Hold a sensor box of about half a kilogram beside the front end of an air cylinder that swings and moves at up to 300 mm/s. Six a year, indoors.

Datum: the cylinder's axis at its front face; x toward the box, z along the rod.

- Cylinder cap: 65 mm square, 37 mm long, with a round collar of 39.9 mm standing 24 mm forward.
- Free threads: M8 at x = 23.25, y = ±23.25.
- Box: its mounting edge is a 6 mm plate standing at x = 36.5, centred on y = -2. M3 threads lie at z = -22 and -48, 7 mm deep.
- Nothing may stand out from the cap's side toward the cylinder, since the bracket lies against it.
- Stay within the cap's 65 mm width.

The M8 threads face forward and the box's threads face sideways, so the part is an L. I saw it 62 mm wide from 6061-T6 angle with 4 mm walls. The wall exactly fills the space between the cap's side at 32.5 mm and the box's edge at 36.5 mm.

The foot is 25 mm long, enough to take both M8 screws in 9 mm holes. It would run into the collar, so a 41 mm circle is cut out of its edge, about 0.5 mm clear all round.

The other leg, 60 mm long from the heel, runs back along the cylinder. Its two M3 screws sit 26 mm apart and are countersunk 6.8 mm wide from the cylinder's side, so no head stands out toward the cylinder. This also means the box is screwed to the bracket before the bracket goes on the cylinder.

The part in CadQuery (millimetres):

```python
"""Box bracket. The heel is the y axis; the foot lies along x and the leg along z.

Against the brief, x and z are reversed: here x points to the cylinder's axis and z back along the cylinder. The brief's datum lies at x = 36.5, z = 4.
"""

import cadquery as cq

BOLT_HOLE = 9
BODY = 65
BOLT_SQUARE = 46.5
BODY_SCREWS = [(x * BOLT_SQUARE / 2, y * BOLT_SQUARE / 2) for x, y in ((1, 1), (1, -1), (-1, -1), (-1, 1))]
BOX_DROP = 116  # below the cylinder's front face
BRACKET_WALL, BRACKET_FOOT, BRACKET_LEG, BRACKET_WIDTH, BRACKET_CLEAR = 4, 25, 60, 62, 41
BRACKET_SCREWS_Z = (68, 94)
M3_CLEAR = 3.4
M3_SINK = 6.8
CHASSIS = 6
CHASSIS_FRONT = 1
CHASSIS_MID = CHASSIS_FRONT - CHASSIS / 2
BRACKET_AXIS = BRACKET_WALL + BODY / 2  # from the heel to the rod
BRACKET_HOLES = [(BRACKET_AXIS - x, y) for x, y in BODY_SCREWS[:2]]
BRACKET_SINKS = [(CHASSIS_MID, BOX_DROP + BRACKET_WALL - z) for z in BRACKET_SCREWS_Z]

bracket = (
    cq.Workplane("XZ")
    .polyline([
        (0, 0),
        (BRACKET_FOOT, 0),
        (BRACKET_FOOT, BRACKET_WALL),
        (BRACKET_WALL, BRACKET_WALL),
        (BRACKET_WALL, BRACKET_LEG),
        (0, BRACKET_LEG),
    ])
    .close()
    .extrude(BRACKET_WIDTH / 2, both=True)
    .copyWorkplane(cq.Workplane("XY", origin=(0, 0, BRACKET_WALL)))
    .pushPoints([(BRACKET_AXIS, 0)])
    .hole(BRACKET_CLEAR)
    .copyWorkplane(cq.Workplane("XY", origin=(0, 0, BRACKET_WALL)))
    .pushPoints(BRACKET_HOLES)
    .hole(BOLT_HOLE)
    .copyWorkplane(cq.Workplane("YZ", origin=(BRACKET_WALL, 0, 0)))
    .pushPoints(BRACKET_SINKS)
    .cskHole(M3_CLEAR, M3_SINK, 90)
)

result = bracket
```
